We need a removable cover for the service window in the side of a robot's cast base. Fitters reach a cable clip through it, perhaps once in some years. The window is 120 mm wide and 38 mm high, with 9 mm corners. Measured from its centre, four M5 threads, 10 mm deep, lie at ±70 mm across and ±26 mm up. The milled face round it is flat for 84 mm to each side, 40 mm above the centre and 50 mm below. A nitrile gasket, cut from 1 mm sheet and 0.8 mm thick when squeezed, lies between. The hall is hosed down, so the joint has to keep out jets of water. Nothing loads the cover but its screws. We build 400 robots a year.

A flat cover with no load is a laser-cut sheet. I make it 160 × 72 mm, which laps the window by 20 mm at the ends and 17 mm above and below, and stays inside the milled face. The screw holes then sit 10 mm from the nearest edges, so the gasket has a band on both sides of each screw. The holes are 5.5 mm, for M5.

The sheet is 2 mm DC01. It has to press the gasket between the screws too, and with only the four at the corners, 140 mm apart, it couldn't. Even 0.1 MPa on the 17 mm band, 1.7 N/mm, would bow half the cover, 36 mm wide, by 5 × 1.7 × 140⁴ / (384 × 210,000 × 24) = 1.7 mm, and the gasket is squeezed by only 0.2 mm. So the cover has six holes: the other two are in the middle of the long sides, at ±26 mm up. I ask the base's designer for two more M5 threads there, 10 mm deep, and the gasket's designer for two more 5.5 mm holes. Over 70 mm the same load bows the sheet by 0.1 mm; whether that keeps out a jet is to be tested. Corners of 4 mm leave nothing sharp. After deburring it is powder coated against the wet.

The part in FreeCAD (millimetres):

```python
"""Hatch."""

import FreeCAD as App
import Part
from FreeCAD import Vector

CLEAR = {3: 3.4, 4: 4.5, 5: 5.5, 6: 6.6, 8: 9, 10: 11, 12: 13.5, 16: 17.5, 20: 22}


def corners(a, b):
    return [(a / 2, b / 2), (-a / 2, b / 2), (-a / 2, -b / 2), (a / 2, -b / 2)]


HATCH = (160, 72)
HATCH_SHEET = 2
HATCH_THREADS = corners(140, 52) + [(0, 26), (0, -26)]  # the middle two keep the sheet down on its gasket

hatch = Part.makeBox(*HATCH, HATCH_SHEET, Vector(-HATCH[0] / 2, -HATCH[1] / 2, 0))
hatch = hatch.makeFillet(4, [e for e in hatch.Edges if e.BoundBox.ZLength > HATCH_SHEET / 2])
holes = [
    Part.makeCylinder(CLEAR[5] / 2, HATCH_SHEET + 2, Vector(x, y, -1))
    for x, y in HATCH_THREADS
]
hatch = hatch.cut(holes)

result = hatch
Part.show(result)
```
